Design the upright side plate for the end of a rail cart's box beam. Two stand side by side in each beam end. Measure x from the axle, positive toward the cart's end, and z from the lower flange's top face.

- It butts against the middle web at x -910 and a bulkhead at x 530. The top flange lies at z 480.
- A bearing pad 360 long and 40 thick is centred on the axle, its top at z 238. Below it the bearing housing needs open space.
- A 60 mm lifting stub passes through at (480, 380), with 15 kN on it.
- A 35 mm shaft at (-560, 440) is turned by hand, and then presses the inner plate down with 24 kN and the outer one up with 8.
- Vents in the outer cover, 180 wide and 260 high, centre on x -770, -560 and -350 at z 219. Air must pass through the beam there.

The pad brings up 102 kN, shared by two plates. Wet tunnel, painted steel. 160 a year.

The plate has to carry a bearing's load around a large gap, and let a stub, a shaft and air through. Everything lies in one plane, so it is laser-cut from 15 mm S355, which welds well. Only the edge at x -910 needs more work: like the middle web's, it is ground to a 30 degree bevel, since a butt weld between square edges doesn't reach through 15 mm. The model doesn't have this bevel yet: its edge there is still square.

A notch 360 wide runs up to z 238 and takes the pad. A pad of the full 360 has no play between laser-cut edges, and a wider notch alone doesn't help, since the ribs inside the box stand flush with its edges. So the pad's designer is asked to cut it to 359: that leaves 0.5 at each end, and the welds there fill the gaps. The notch leaves 242 of depth above the axle: 51 kN / (242 x 15) = 14 MPa in shear.

The air ways are round, 150 across, with 60 of plate between neighbours and 95 between the last one and the notch. Round holes leave no corners for cracks to start from.

The stub's hole is 60.6 and sits 0.3 high, so the stub lies on the bottom of it for welding. The shaft's hole is 35.5, which leaves 0.25 all round. Paint for a wet tunnel is about 0.2 thick on each face and would fill that, so hole and shaft are masked for painting and greased; then the shaft turns by hand. On the inner plate its load presses down, into the deep side; on the outer one it presses up, against 22 of plate and the flange above.

The model, in OpenSCAD:

```openscad
// End web.

$fn = 96;

SKIRT_Z = 70;
SEAM = 2;
SKIRT_SEAMS = [790, 1490];
VENT_PITCH = 210;
VENT_Y = (SKIRT_SEAMS[0] + SKIRT_SEAMS[1]) / 2;
TRUNNION_Y = 2180;
TRUNNION_Z = 490;
AXLE_Y = 1700;
FLANGE_D = 390;
AXLE_Z = FLANGE_D / 2;
FOOT_Z = 110;
BEAM_HALF = 2230;
SPLICE_Y = SKIRT_SEAMS[0];
WEB_T = 15;
WEB_Z = [110, 590];
NOTCH_HALF = 180;
PAD_T = 40;
SHIM_T = 3;  // shim between bearing housing and pad, picked from 0.5 to 6 so that the cart's four wheels stand level
NOTCH_TOP = AXLE_Z + FOOT_Z + SHIM_T + PAD_T;
SKIRT_TOP = WEB_Z[1] - SEAM;
VENT_Z = (SKIRT_Z + SKIRT_TOP) / 2;
TRUNNION_D = 60;
WELD_PLAY = 0.3;  // a pin or tube lies on the bottom of its hole for welding
PROP_Z = 550;
PROP_SHAFT_D = 35;
PROP_PLAY = 0.5;

module rect(x0, x1, y0, y1) {
    translate([x0, y0]) square([x1 - x0, y1 - y0]);
}

module disc(point, d) {
    translate(point) circle(d = d);
}

VENTS = [for (k = [-1, 0, 1]) k * VENT_PITCH];

// Origin under the axle, 110 below the lower flange's top face. The plate lies flat: y is the brief's z plus 110.
module end_web() {
    linear_extrude(height = WEB_T)
        difference() {
            rect(SPLICE_Y - AXLE_Y, BEAM_HALF - AXLE_Y, WEB_Z[0], WEB_Z[1]);
            rect(-NOTCH_HALF, NOTCH_HALF, 0, NOTCH_TOP);  // takes the bearing pad
            for (y = VENTS)
                disc([VENT_Y + y - AXLE_Y, VENT_Z], 150);  // air ways
            disc([TRUNNION_Y - AXLE_Y, TRUNNION_Z + WELD_PLAY], TRUNNION_D + 2 * WELD_PLAY);
            disc([VENT_Y - AXLE_Y, PROP_Z], PROP_SHAFT_D + PROP_PLAY);
        }
}

end_web();
```
